- Keeps a 17.5 kg starter battery down and centred in a vehicle that jolts on rubber tracks.
- Datum: the middle of the tray floor under the battery.
- Case: at most 260 mm long, top 202 mm above the floor.
- The tray's upturned edges, 25 mm high, hold the case crosswise with 0.5 mm of play a side.
- The poles rise through the top at 100 mm either side of the middle, 55 mm toward one long edge. A fuse clamp around one reaches 15 mm from the pole's centre toward the battery's centre line. No metal may come within 15 mm of either.
- A rubber pad, 120 × 26 mm, lies between this part and the case. It is 6 mm thick free and should be squeezed to 4.8 mm.
- Floor holes for M8 bolts: 156 mm either side of the middle, on the battery's centre line.
- Damp and acid traces; 500 a year.

A strap over the middle of the case stays away from the poles, so I fold one from 4.76 mm S235 strip, laser cut and powder coated against acid. It is 30 mm wide. That carries the 26 mm pad and leaves 55 − 15 − 15 = 25 mm to the fuse clamp.

Its legs go down both ends of the battery, 261 mm apart inside, so they also stop it from sliding lengthwise with 0.5 mm of play a side.

The height is what sets the grip. Bolted down, the underside of the bridge stands 206.8 mm above the floor over the pad, the case plus the squeezed pad. The feet land flat on the floor at that height, so tightening the bolts further cannot crush the case.

A thinner strip bows before solid rubber gives: at 3.04 mm, with I = 30 × 3.04³ / 12 = 70 mm⁴, it rises 1 mm over the pad for every 170 N or so. With legs for the full 206.8 mm, the pad then loses only 0.1 to 0.2 mm of the 1.2 mm, and the battery is held with less than 200 N, hardly more than its weight of 172 N. At 4.76 mm the strip is 3.8 times as stiff. The pad must also be soft enough to give 1.2 mm under 600 N, so I ask its designer for cellular rubber that does so at 600 / (120 × 26) = 0.19 N/mm²; solid rubber of this size takes several times that. Such a pad presses along its whole length, where a hard one bears on its ends, and the 4.76 mm strip then rises 1 mm for every 410 N or so. The legs are therefore 600 / 410 = 1.5 mm shorter, for 205.3 mm, and the bow makes up the rest. That holds the battery with 600 N, 3.5 times its weight.

The feet turn outward, with 9 mm holes at ±156 mm where a spanner reaches from above.

The part in build123d (millimetres):

```python
"""Battery clamp, drawn unloaded. The origin is the middle of the bridge's underside, 205.3 mm above the underside of the feet; z points up."""

import math
from build123d import *

T15 = 1.52
T2 = 1.9
T3 = 3.04
T5 = 4.76
T6 = 6.35
T8 = 7.94
BEND = {T15: 2, T2: 2.5, T3: 4, T5: 6, T6: 8, T8: 10}
CLEAR = {3: 3.4, 5: 5.5, 6: 6.6, 8: 9, 10: 11, 12: 13.5, 16: 17.5}
SIDES = (-1, 1)
BATTERY = (260, 173, 202)
BATTERY_BOLT_X = 156
CLAMP_W = 30
BATTERY_PLAY = 0.5
PAD_SHUT = 4.8
CLAMP_BOW = 1.5  # the bridge rises this far over the pad at 600 N
CUT = Mode.SUBTRACT


def polar(r, angle, centre=(0, 0)):
    return (centre[0] + r * math.cos(math.radians(angle)), centre[1] + r * math.sin(math.radians(angle)))


def outline(points, radius=0):
    with BuildSketch() as sketch:
        with BuildLine():
            Polyline(*points, close=True)
        make_face()
        if radius:
            fillet(sketch.vertices(), radius)
    return sketch.sketch


def slab(sketch, z0, z1, plane=Plane.XY, mode=Mode.ADD):
    extrude(plane.offset(z0) * sketch, amount=z1 - z0, dir=plane.z_dir, mode=mode)


def rod(d, a, b, mode=Mode.ADD):
    way = Vector(b) - Vector(a)
    add(Solid.make_cylinder(d / 2, way.length, Plane(origin=a, z_dir=way)), mode=mode)


def block(x, y, z, r=0, mode=Mode.ADD):
    box = Solid.make_box(abs(x[1] - x[0]), abs(y[1] - y[0]), abs(z[1] - z[0]), Plane((min(x), min(y), min(z))))
    add(box.fillet(r, box.edges()) if r else box, mode=mode)


def holes(d, points, z0=-1, z1=30):
    for x, y in points:
        rod(d, (x, y, z0), (x, y, z1), CUT)


def fold(a, b, t, *legs, ears=0):
    """Bends on a sheet that lies from z = 0 to t, beyond its edge a to b (the sheet to the left). legs: (angle, straight length); a positive angle folds up."""
    along = Vector(*b) - Vector(*a)
    plane = Plane(origin=(*a, 0), x_dir=(along.Y, -along.X, 0), z_dir=-along)
    at, way, r = (0, t / 2), 0, BEND[t] + t / 2
    for angle, length in legs:
        side = math.copysign(90, angle)
        centre = polar(r, way + side, at)
        with BuildSketch(mode=Mode.PRIVATE) as bend:
            with BuildLine():
                arcs = [[polar(r + s * t / 2, way - side + angle * k / 2, centre) for k in range(3)] for s in SIDES]
                for arc in arcs:
                    ThreePointArc(*arc)
                Line(arcs[0][0], arcs[1][0])
                Line(arcs[0][2], arcs[1][2])
            make_face()
        slab(bend.sketch, -along.length, 0, plane)
        way += angle
        start = polar(r, way - side, centre)
        at = polar(length, way, start)
        slab(outline([polar(t / 2, way + q, p) for p, q in ((start, 90), (start, -90), (at, -90), (at, 90))]), -along.length - ears, ears, plane)


x, r = BATTERY[0] / 2 - BEND[T5] + BATTERY_PLAY, BEND[T5]
legs = ((-90, BATTERY[2] + PAD_SHUT - CLAMP_BOW - 2 * r - T5), (90, 32))
with BuildPart() as clamp:
    block((-x, x), (-CLAMP_W / 2, CLAMP_W / 2), (0, T5))
    fold((x, -CLAMP_W / 2), (x, CLAMP_W / 2), T5, *legs)
    fold((-x, CLAMP_W / 2), (-x, -CLAMP_W / 2), T5, *legs)
    holes(CLEAR[8], [(s * BATTERY_BOLT_X, 0) for s in SIDES], -BATTERY[2] - PAD_SHUT - 1, 0)

result = clamp.part
```
